Rear closure of a laser scanner's housing, slung under a survey drone. It also carries the scanner's computer and takes away its heat.

Datum: the middle of the housing's rear end.

- Housing: 104 mm wide, 115 mm high, corners cut by 3 mm, side walls 2.5 mm thick. M3 threads on 92 × 103 mm.
- A silicone gasket lies between, 0.5 mm thick when free and 0.4 mm when closed.
- The computer faces into the housing. Its metal base is 78 × 84 mm with M3 clearance holes on 70 × 76 mm, and it gives off 7 W.
- The back is exposed to rain and air flow. No hole may lead inside.
- Payload is scarce, so mass counts.
- Screw heads should not stand out.

20,000 a year.

The gasket is squeezed by only 0.1 mm, so the sealing face has to be truly flat. A casting would need that face milled anyway. I mill the whole part from 6061-T6 plate, in two set-ups.

The plate follows the housing's outline and is 12 mm thick. That depth holds the computer's threads, 7.5 mm deep plus 1.8 mm of run-out, and still leaves 2.7 mm closed behind them. No water gets in there.

A pocket of 58 × 98 mm, 9 mm deep, leaves a 3 mm floor and saves about 137 g. It stops short of the computer's screws. The solid lands on both sides touch the base over 10 mm each and spread its 7 W into the plate.

The cover screws pass in 3.4 mm holes with 6 mm counterbores, 6 mm deep, so their heads lie below the surface. The side edges are plain over the full thickness: a notch only 1.2 mm deep would leave 1.3 mm of the 2.5 mm wide seal.

The model, in build123d:

```python
"""Scanner back. Z points aft from its sealing face, which the closed gasket holds 0.4 mm aft of the housing's end. Its lands cool the computer."""

from math import copysign
from build123d import *

SIDES = (-1, 1)  # left, right
M3_CLEAR = 3.4
PITCH = {2.5: 0.45, 3: 0.5, 4: 0.7, 6: 1}
RUN_OUT = 1.8  # of a blind hole beyond its thread
CASE_SIZE = (104, 115)
CASE_BACK = 12
CASE_SCREWS = (92, 103)
CASE_TAP = 7.5
COMPUTER_HOLES = (70, 76)


def polygon(points, radius=0):
    with BuildSketch() as sketch:
        Polygon(*points, align=None)
        if radius:
            fillet(sketch.vertices(), radius)
    return sketch.sketch


def oblong(w, h, radius=0, at=((0, 0),)):
    with BuildSketch() as sketch:
        with Locations(*at):
            RectangleRounded(w, h, radius) if radius else Rectangle(w, h)
    return sketch.sketch


def circles(d, at=((0, 0),)):
    with BuildSketch() as sketch:
        with Locations(*at):
            Circle(d / 2)
    return sketch.sketch


def about_y(half):
    return half + [(-x, y) for x, y in reversed(half)]


def grid(pitch, at=(0, 0)):
    return sorted({(at[0] + i * pitch[0] / 2, at[1] + j * pitch[1] / 2) for i in SIDES for j in SIDES})


def prism(sketch, start, end, angle=0, on=Plane.XY):
    """The sketch drawn from start to end along the plane's normal; it narrows by the draft angle on its way."""
    solids, way = [], Vector(0, 0, end - start)
    for face in sketch.faces():
        with BuildPart() as part:
            extrude(face, way.length, dir=way)
            if angle:
                draft(part.faces().sort_by(Axis.Z)[1:-1], Plane((0, 0, 0), z_dir=way), angle)
        solids.append(on.offset(start).location * part.solid())
    return Part(solids)


def pad(*extrusion, **more):
    add(prism(*extrusion, **more))


def pocket(*extrusion, **more):
    add(prism(*extrusion, **more), mode=Mode.SUBTRACT)


def blind_threads(d, at, start, depth, on=Plane.XY):
    pocket(circles(d, at), start, start + depth, on=on)
    pocket(circles(d - PITCH[d], at), start, start + depth + copysign(RUN_OUT, depth), on=on)


def case_outline(inset=0):
    y, z, corner = CASE_SIZE[0] / 2 - inset, CASE_SIZE[1] / 2 - inset, 3
    return about_y([(y - corner, -z), (y, corner - z), (y, z - corner), (y - corner, z)])


BACK_BORE, BACK_SEAT = 6, 6
BACK_POCKET, BACK_FLOOR = (58, 98, 6), 3

with BuildPart() as back:
    pad(polygon(case_outline()), 0, CASE_BACK)
    pocket(oblong(*BACK_POCKET), 0, CASE_BACK - BACK_FLOOR)
    pocket(circles(M3_CLEAR, grid(CASE_SCREWS)), 0, CASE_BACK)
    pocket(circles(BACK_BORE, grid(CASE_SCREWS)), CASE_BACK, BACK_SEAT)
    blind_threads(3, grid(COMPUTER_HOLES), 0, CASE_TAP)

result = back.part
```
